This piece links the piston of a small air cylinder to a floating joint outside. Zero is the shoulder where the joint's first half seats.

Ahead of zero: an M3 collar 4.5 mm long, then an M3 lock bush whose thread runs from 4.5 to 8.05 mm; beyond that is its key socket, which must stay free. Behind: a plain sleeve starts at 43.5 mm, followed by an M3 piston that ends at 52.8 mm. Both ends are tightened to 0.25 N m with locking compound.

Between the shoulders it runs through a 4.03 mm guide and a rubber lip seal, at up to 500 mm/s. That surface may not be gripped by any tool, before or during assembly.

It pushes with 35 N at 0.7 MPa, and is pulled with up to 165 N when the piston is stopped. The outer end meets room air. 3,000 a year.

The seal needs a smooth surface that will not rust, so the rod is 303 stainless, turned, then ground to 3.98 mm and polished. That leaves 0.05 mm in the guide.

Each end is a turned M3 stud, and the full diameter forms the shoulders 43.5 mm apart. The front stud is 8 mm long, which fills the bush's thread but stays out of its socket. The rear one is 9.3 mm and ends flush with the piston.

A relief 2.3 mm across at each shoulder lets the mating parts seat fully. It carries the full tightening load: 0.25/(0.2 x 0.003) = 417 N, or 100 MPa on 4.15 mm².

Since nothing may grip the polished part, the front stud has a broached hexagon for a 1.5 mm key. The key turns the rod into piston and collar. The socket is 2 mm deep, at the tip, well away from the relief.

CAD program (OpenSCAD, mm):

```openscad
// Rod.

$fn = 96;

ROD_D = 4;
STROKE = 30;
OUT = 14.5;
DRILL_POINT = 140;
MOUTH_D = 9;
CLOSED_GAP = 2;                                         // end plate to body
TABLE_X = -CLOSED_GAP - OUT;
ROD_GROUND = ROD_D - 0.02;
COVER_END = 13.5;
CUSHION_T = 2;
MAGNET_T = 2.5;
PAD_T = 1;
HOLDER_FLANGE = 1;
HOLDER_L = HOLDER_FLANGE + MAGNET_T + 0.8 * PAD_T;      // the piston squeezes the pad by a fifth
PISTON_L = 5;
// piston and joint are tightened to 0.25 N m
STUD = 3;
STUD_RELIEF_D = 2.3;
STUD_RELIEF_L = 1.3;
STUD_TIP = 0.4;
SHOULDER_EDGE = 0.15;
FRONT_STUD = 8;
REAR_STUD = HOLDER_L + PISTON_L;
// an ISO 2936 key turns the rod by a socket in its front stud
ROD_KEY = 1.5;
ROD_SOCKET_AF = 1.55;
ROD_SOCKET_DEPTH = 2;
ROD_SOCKET_DRILLED = 2.4;
COLLAR_L = 4;
ROD_X = TABLE_X + COLLAR_L;                             // the rod's front shoulder
HOLDER_X = COVER_END + CUSHION_T + STROKE - OUT;        // its rear shoulder
ROD_L = HOLDER_X - ROD_X;
eps = 0.01;


// Half the section of a round piece from [diameter, z] corners, to revolve about Z.
module half_section(outline) {
    polygon([for (p = outline) [p[0] / 2, p[1]]]);
}

// A hole from z = 0 upward, with a drill point beyond its depth.
module drilled(d, depth) {
    rotate_extrude()
        half_section([[0, -eps], [d, -eps], [d, depth], [0, depth + point(d)]]);
}

function point(d) = d / 2 / tan(DRILL_POINT / 2);

// One diameter from z0 to z1, with a chamfer at either end.
function step(d, z0, z1, first, last) = [
    if (first > 0) [d - 2 * first, z0],
    [d, z0 + first],
    [d, z1 - last],
    if (last > 0) [d - 2 * last, z1]
];

ROD_OUTLINE = concat(
    step(STUD, -FRONT_STUD, 0, STUD_TIP, 0),
    step(ROD_GROUND, 0, ROD_L, SHOULDER_EDGE, SHOULDER_EDGE),
    step(STUD, ROD_L, ROD_L + REAR_STUD, 0, STUD_TIP)
);

// Section of a groove down to the diameter root, from z on.
module groove(root, z, width) {
    half_section([[root, z], [MOUTH_D, z], [MOUTH_D, z + width], [root, z + width]]);
}

module rod() {
    difference() {
        rotate_extrude()
            difference() {
                half_section(concat([[0, -FRONT_STUD]], ROD_OUTLINE, [[0, ROD_L + REAR_STUD]]));
                for (z = [-STUD_RELIEF_L, ROD_L])
                    groove(STUD_RELIEF_D, z, STUD_RELIEF_L);
            }
        translate([0, 0, -FRONT_STUD]) {
            drilled(ROD_KEY, ROD_SOCKET_DRILLED);
            translate([0, 0, -eps])
                cylinder(r = ROD_SOCKET_AF / 2 / cos(30), h = ROD_SOCKET_DEPTH + eps, $fn = 6);
        }
    }
}

rod();
```
